- Joins two camera pods across a robot's head, so that they tilt as one, and brings their leads inside.
- Datum: the head's mid-plane, x = 0; both sides alike unless stated.
- Bearings: 20 mm bore, from 39 to 46 mm out.
- Outside them sit a gear (one side) and a stop collar (other side), 20 mm bores, each with an M4 set screw at 58.5 mm.
- Pod hubs: 20 mm bore, 63 to 95 mm out, M5 set screw at 77.25 mm. Pod brackets seat on the hubs' ends at 95 mm. Each holds a rubber grommet for the leads, 9 mm bore, whose 16 mm flange reaches in to 94 mm.
- Both pods must point the same way.
- Leads: a 2.5 and a 3 mm cable from each pod, leaving near the middle.
- Torque: 4 N m from gear to collar when driven against the stop. Travel: 135 degrees.
- 100 a year.

Leads have to pass through the bearings, so the shaft is a tube: 19.98 mm outside for the bearings and a 12 mm bore, roomy for two leads from each end. They leave by a window 10 mm wide and 32 mm long in the middle. Left sharp, its edges, the long outer ones only 60 degrees, would cut into the leads as the pods tilt through 135 degrees. So the outer edges are rounded to 1 mm and the inner ones to 0.3 mm.

The window opens the tube just where the stop torque passes. The remaining 4 mm wall, about 39 mm round, sees 4,000 × 4/843 = 19 MPa, which 6061 takes easily.

Two flats, 1 mm deep and in line with each other, run from 52 to 84 mm out on each side. Each serves both set screws on its side and clocks the two pods alike; screw burrs stay below the diameter that the hubs slide over. The ends stop at 94 mm, 1 mm inside the hubs, so the brackets seat on the hubs alone and the grommets' flanges have room. The tube is turned between collet and centre, then window and flats are milled. A ball cutter rounds the window's outer edges, a hand deburring tool its inner ones.

CAD program (CadQuery, mm):

```python
"""Tilt shaft. It lies along Z, which is the head's x, with z = 0 on the mid-plane; -X is up when the pods look level."""

import math
import cadquery as cq

pivot_fit = 0.02
tilt_shaft_d = 20
tilt_shaft_bore = 12
carrier_x = 95
flat_depth = 1


def keyseat(width, floor, z0, z1):
    """A round-ended keyseat on -X of a shaft, after DIN 6885."""
    return (
        cq.Workplane("YZ", origin=(-floor, 0, (z0 + z1) / 2))
        .slot2D(z1 - z0, width, 90)
        .extrude(-width)
    )


lead_window = (10, 3, -16, 16)
lead_window_edges = ((tilt_shaft_d - pivot_fit, 1), (tilt_shaft_bore, 0.3))  # the diameter that they lie on, and their radius
tilt_flats = [(10, tilt_shaft_d / 2 - flat_depth, *span) for span in ((-84, -52), (52, 84))]


def on_window(edge, d):
    p = edge.positionAt(0.5)
    return p.x < 0 and abs(p.z) < 20 and abs(math.hypot(p.x, p.y) - d / 2) < 0.01


def make_tilt_shaft():
    part = (
        cq.Workplane("XY", origin=(0, 0, 1 - carrier_x))
        .circle((tilt_shaft_d - pivot_fit) / 2)
        .extrude(2 * (carrier_x - 1))
        .faces("|Z")
        .edges()
        .chamfer(0.5)
        .faces(">Z")
        .workplane()
        .hole(tilt_shaft_bore)
    )
    part = part.cut(keyseat(*lead_window))  # lets the camera leads in
    for size in tilt_flats:  # for the set screws; they clock both pods alike
        part = part.cut(keyseat(*size).rotate((0, 0, 0), (0, 0, 1), 180))
    for d, r in lead_window_edges:  # the leads bend over them as the pods tilt
        part = part.edges().filter(lambda e: on_window(e, d)).fillet(r)
    return part


result = make_tilt_shaft()
```
